The chain that drives a cable reel runs beside a 50 mm wide beam over a space that people enter, and this guard closes it from below. Measured from the middle of the beam's underside beneath the reel's axis, the chain's plane lies 55 mm outboard; the chain is 22.7 mm wide, hangs 24 mm below the underside, and reaches from 635 mm in front to 144 mm behind. Two M16 bolts come out of the beam 92 mm in front and behind, a shelf crosses 50 mm above the underside, and an 8 kg upper hood, its outer face 80 mm outboard, has M6 threads 25 mm up, at 400 mm in front and 160 mm behind; 40 guards a year.

One strip of 2 mm S235, laser-cut and bent three times, makes both bracket and tray. Its top flange lies under the beam and is clamped by the two M16 bolts already there, through 17.5 mm holes, so the beam needs no further drilling.

From the flange the sheet steps down, runs under the chain and turns up outboard. The floor lies 36 mm below the beam, 12 mm under the chain, and the walls leave about 13 mm at each side. The tray is 835 mm long and runs 20 mm past the chain in front and 36 mm behind. The hood's end wall shuts the rear. Left open, the front end is 49 mm wide and 86 mm high up to the shelf, and a hand put in there reaches the running chain in less than 200 mm. So a 2 mm plate, 49 mm wide and 84 mm high, is welded across the front end from the floor to the height of the outer wall, its lower corners rounded to fit the bends. It leaves 2 mm under the shelf and 6 mm beside the beam, which stop a finger well short of the chain.

The outer wall rises to 48 mm, which passes 2 mm under the shelf. The hood stands inside this wall and is held through two 6.6 mm holes. The bends also stiffen the thin sheet along its length.

The model, in FreeCAD:

```python
"""Chain guard."""

from math import cos, radians, sin
import FreeCAD as App
import Part
from FreeCAD import Vector

X, Y, Z = Vector(1, 0, 0), Vector(0, 1, 0), Vector(0, 0, 1)
CLEAR = {3: 3.4, 5: 5.5, 6: 6.6, 8: 9, 10: 11, 12: 13.5, 16: 17.5, 20: 20.5, 22: 22.5, 32: 32.5}  # clearance holes by thread
PANEL_T = 2
PILLOW_HOLES = 184
GUARD = [(25, -1), (-30, -1), (-30, -37), (-81, -37), (-81, 48)]  # a tray under the reel's chain, counted from the underside of the beam
GUARD_X = (-80, -40)
GUARD_Y = (-655, 180)
GUARD_END = (49, 84)  # a plate welded across the front end, between the walls: wide, high
GUARD_SCREWS = ((-400, 25), (160, 25))


def ring(d, count, start=0):
    return [(d / 2 * cos(radians(start + 360 * k / count)), d / 2 * sin(radians(start + 360 * k / count))) for k in range(count)]


def bent(points, t, y, inner=1):
    """The section at y of sheet along a centre line with square bends, on an inner radius of so many thicknesses."""
    r = (inner + 0.5) * t
    line = [Vector(x, y, z) for x, z in points]
    ways = [(b - a).normalize() for a, b in zip(line, line[1:])]
    sides, starts, ends = [], [], []
    for side in (-t / 2, t / 2):
        edges = []
        start = line[0] + Y.cross(ways[0]) * side
        starts.append(start)
        for corner, a, b in zip(line[1:-1], ways, ways[1:]):
            centre = corner + (b - a) * r
            p1 = corner - a * r + Y.cross(a) * side
            p2 = corner + b * r + Y.cross(b) * side
            middle = centre + (corner - centre).normalize() * (p1 - centre).Length
            edges.append(Part.LineSegment(start, p1).toShape())
            edges.append(Part.Arc(p1, middle, p2).toShape())
            start = p2
        end = line[-1] + Y.cross(ways[-1]) * side
        edges.append(Part.LineSegment(start, end).toShape())
        ends.append(end)
        sides.append(edges)
    first = Part.LineSegment(*starts).toShape()
    last = Part.LineSegment(*ends).toShape()
    return Part.Face(Part.Wire(sides[0] + [last] + sides[1][::-1] + [first]))


guard = bent(GUARD, PANEL_T, GUARD_Y[0]).extrude(Y * (GUARD_Y[1] - GUARD_Y[0]))
# keeps hands from the chain
plate = Part.makeBox(GUARD_END[0], PANEL_T, GUARD_END[1], Vector(GUARD_X[0], GUARD_Y[0], GUARD[-1][1] - GUARD_END[1]))
part = guard.fuse(plate).removeSplitter()

holes = [Part.makeCylinder(CLEAR[16] / 2, PANEL_T, Vector(x, y, -PANEL_T), Z) for x, y in ring(PILLOW_HOLES, 2, 90)]
for y, z in GUARD_SCREWS:
    holes.append(Part.makeCylinder(CLEAR[6] / 2, PANEL_T, Vector(GUARD_X[0], y, z), -X))

result = part.cut(holes).removeSplitter()
Part.show(result)
```
